Inside the robot's wrist two short shafts meet at right angles through mitre gears. Each needs a carrier for its bearings that can be built on the bench and bolted in as a unit. One design for both, 1,000 a year.

Distances are along the shaft from the point where the axes cross. The gear's hub ends at 20, where it is 10 mm across. The shaft is 8 mm from there to a 10 mm shoulder at 42. It runs in two 688 bearings, 8 x 16 x 5. The housing offers a 26 mm bore whose mouth is a flat face at 28, with three M3 threads on a 40 circle. Outside that face there is room for 49 mm across up to 32, then 46 mm up to 44.

One of the two positions also needs an 8 x 14 x 3 shaft seal. The gears push sideways with 54 N at 8.5 mm. The shaft in the sealed position runs on to a toothed-belt pulley, 30.6 mm across its pitch line, with its middle at 67.

The gear overhangs, so I want the bearings as far apart as the shaft allows. One sits from 20 to 25, against the gear's hub, and the other from 37 to 42 against the shaft's shoulder. That puts their middles 17 mm apart, and from the gears the inner one carries 54 x 31 / 17 = 98 N. The belt drives with 54 x 8.5 / 15.3 = 30 N, and with its tension I reckon on 45 N across the shaft. At worst that adds 45 x 27.5 / 17 = 73 N, so the inner bearing carries 171 N, and the outer one (54 x 14 + 45 x 44.5) / 17 = 162 N. A 688 bears some 500 N at rest, so both will do.

The body is turned from 6061: a 25.98 mm spigot from 20 to 28, a 48 mm flange 3 mm thick, and a 24 mm neck out to 42. The close spigot matters because it centres the gear. Three 3.4 mm holes take the screws.

Both bearing seats are bored to N7. Between them the bore drops to 14 mm, which gives each outer ring a shoulder and is also the press fit for the seal. The unsealed position simply leaves that space empty, so one piece serves both.

CAD program (build123d, mm):

```python
"""Cartridge."""

import math
from typing import NamedTuple
from build123d import *

LEAD = 0.5
CENTRING = 0.02  # play of the spigot in the housing's bore
THREAD_PITCH = {3: 0.5, 4: 0.7, 5: 0.8, 6: 1, 8: 1.25, 10: 1.5}
CLEAR = {3: 3.4, 4: 4.5, 5: 5.5, 6: 6.6, 8: 9, 10: 11}
CARTRIDGE_D, CARTRIDGE_FLANGE_D, CARTRIDGE_PCD, CARTRIDGE_SPAN, CARTRIDGE_SEAT = 26, 48, 40, (20, 42), 28
B_688 = (8, 16, 5)
INPUT_SEAL = (8, 14, 3)
DRILL_POINT, JIG_POINT = math.tan(math.radians(20)), math.tan(math.radians(31))  # drills of 140 and 118 degrees


class Cut(NamedTuple):
    """Machined round features of one size; each place lies on the mouth, with z pointing out of it."""

    kind: str
    places: list
    d: float
    depth: float
    through: bool = False
    lead: float = 0
    cored: float = 0


def drilled(places, d, depth):
    return Cut("drill", places, d, depth, True)


def interference(d):
    return round(0.005 + d / 3300, 3)


def bore_for(bearing):
    """A housing's seat to N7."""
    return round(bearing[1] - interference(bearing[1]), 3)


def toward(r, angle):
    return r * math.cos(math.radians(angle)), r * math.sin(math.radians(angle))


def top(z, x=0, y=0):
    return Pos(x, y, z)


def circle(place, pcd, n, start=0):
    return [place * Pos(*toward(pcd / 2, start + 360 * k / n)) for k in range(n)]


def chamfered(profile):
    """A lathe profile (r, z); a third number breaks that corner."""
    out = []
    for k, p in enumerate(profile):
        if len(p) == 2:
            out.append(p)
            continue
        for q in (profile[k - 1], profile[(k + 1) % len(profile)]):
            f = p[2] / math.dist(p[:2], q[:2])
            out.append((p[0] + (q[0] - p[0]) * f, p[1] + (q[1] - p[1]) * f))
    return out


def turned(profile):
    with BuildPart() as piece:
        with BuildSketch(Plane.XZ):
            Polygon(*chamfered(profile), align=None)
        revolve(axis=Axis.Z)
    return piece.part


def sink(*cuts):
    """Takes the cuts out of the part that is being built."""
    for c in cuts:
        r = c.d / 2
        wall = [(r + c.lead, 0), (r, -c.lead)] if c.lead else [(r, 0)]
        floor = [(0, -c.depth)]
        if c.kind == "tap" and not c.through:
            core, deep = r - THREAD_PITCH[c.d] / 2, c.depth + 2 * THREAD_PITCH[c.d]
            floor = [(core, -c.depth), (core, -deep), (0, -deep - core * DRILL_POINT)]
        elif c.kind == "drill" and not c.through:
            floor = [(0, -c.depth - r * JIG_POINT)]
        tool = turned([(0, 0), *wall, (r, -c.depth), *floor])
        with Locations(*c.places):
            add(tool, mode=Mode.SUBTRACT)


SEAL_R = INPUT_SEAL[1] / 2
CARTRIDGE_FLANGE_T = 3
CARTRIDGE = [(bore_for(B_688) / 2, CARTRIDGE_SPAN[0], 0.3), (CARTRIDGE_D / 2 - CENTRING / 2, CARTRIDGE_SPAN[0], LEAD), (CARTRIDGE_D / 2 - CENTRING / 2, CARTRIDGE_SEAT), (CARTRIDGE_FLANGE_D / 2, CARTRIDGE_SEAT),
             (CARTRIDGE_FLANGE_D / 2, CARTRIDGE_SEAT + CARTRIDGE_FLANGE_T, 0.3), (12, CARTRIDGE_SEAT + CARTRIDGE_FLANGE_T), (12, CARTRIDGE_SPAN[1], LEAD), (bore_for(B_688) / 2, CARTRIDGE_SPAN[1], 0.3),
             (bore_for(B_688) / 2, CARTRIDGE_SPAN[1] - B_688[2]), (SEAL_R, CARTRIDGE_SPAN[1] - B_688[2], 0.3), (SEAL_R, CARTRIDGE_SPAN[0] + B_688[2]), (bore_for(B_688) / 2, CARTRIDGE_SPAN[0] + B_688[2])]
CARTRIDGE_CUTS = [drilled(circle(top(CARTRIDGE_SEAT + CARTRIDGE_FLANGE_T), CARTRIDGE_PCD, 3, 90), CLEAR[3], CARTRIDGE_FLANGE_T)]
profile = CARTRIDGE
cuts = CARTRIDGE_CUTS

with BuildPart() as piece:
    add(turned(profile))
    sink(*cuts)

result = piece.part
```
